- The surface on which a child slides and lifts a crate. It is the outermost part of a motorised arm, so every kilogram counts against tipping.
- Datum: the middle of its underside.
- Below: a metal plate, 130 mm square, with four M6 screws from underneath on a 100 × 100 mm square.
- On top: a loose crate, 300 mm toward the user and 320 mm across. It slides 90 mm each way toward the user and must not tip off.
- Load: 10 kg with the crate, and 80 N of hand pressure at any edge.
- Touch: bare arms and hands; no screws on top, no sharp corners.
- Wiped daily, indoors.
- 20 a year.

The board needs to be light, flat and pleasant to touch. Plywood of 18 mm does that at about 1.8 kg; aluminium only 10 mm thick would weigh over 4 kg.

It measures 380 mm toward the user and 400 mm across. A crate slid by 90 mm keeps its centre 100 mm inside the edge, and 40 mm of table show on either side of it.

The outline is routed, with 55 mm corners, and both edges are rounded to 2 mm. Varnish seals it against wiping.

Screws straight into wood would work loose, so four Ø9 holes from below take screw-in M6 inserts. They are 14 mm deep, which leaves 4 mm of closed top. Pressing 80 N on the front edge, with the 10 kg crate slid forward to 25 mm beyond the plate's edge, levers over that edge and pulls two inserts with (80 × 125 + 98 × 25)/115/2 = 54 N each.

The model, in build123d:

```python
"""Table."""

from collections import namedtuple
from build123d import *

TABLE_PITCH = 100
TABLE, TABLE_R, TABLE_EDGE = (380, 400, 18), 55, 2
DOWN = (0, 0, -1)
HIGH = (Align.CENTER, Align.CENTER, Align.MAX)
Bore = namedtuple("Bore", "at out d depth kind blind head sink", defaults=("drill", False, None, 0))


def stand(at, out):
    """A place whose z axis points along out."""
    return Plane(at, x_dir=(0, 1, 0) if abs(out[2]) < 0.5 and abs(out[1]) < 1e-6 else (0, 0, 1) if abs(out[2]) < 0.5 else (1, 0, 0), z_dir=out).location


def grid(x, y):
    return [(i * x / 2, j * y / 2) for i in (-1, 1) for j in (-1, 1)]


TABLE_HOLES = [Bore((x, y, 0), DOWN, 9, 14, "bore", True, sink=9) for x, y in grid(TABLE_PITCH, TABLE_PITCH)]

with BuildPart() as table:
    with BuildSketch():
        RectangleRounded(*TABLE[:2], TABLE_R)
    extrude(amount=TABLE[2])
    fillet(table.edges().filter_by(Plane.XY), TABLE_EDGE)
    with Locations(*[stand(h.at, h.out) for h in TABLE_HOLES]):
        Cylinder(TABLE_HOLES[0].d / 2, TABLE_HOLES[0].depth, align=HIGH, mode=Mode.SUBTRACT)

result = table.part
```
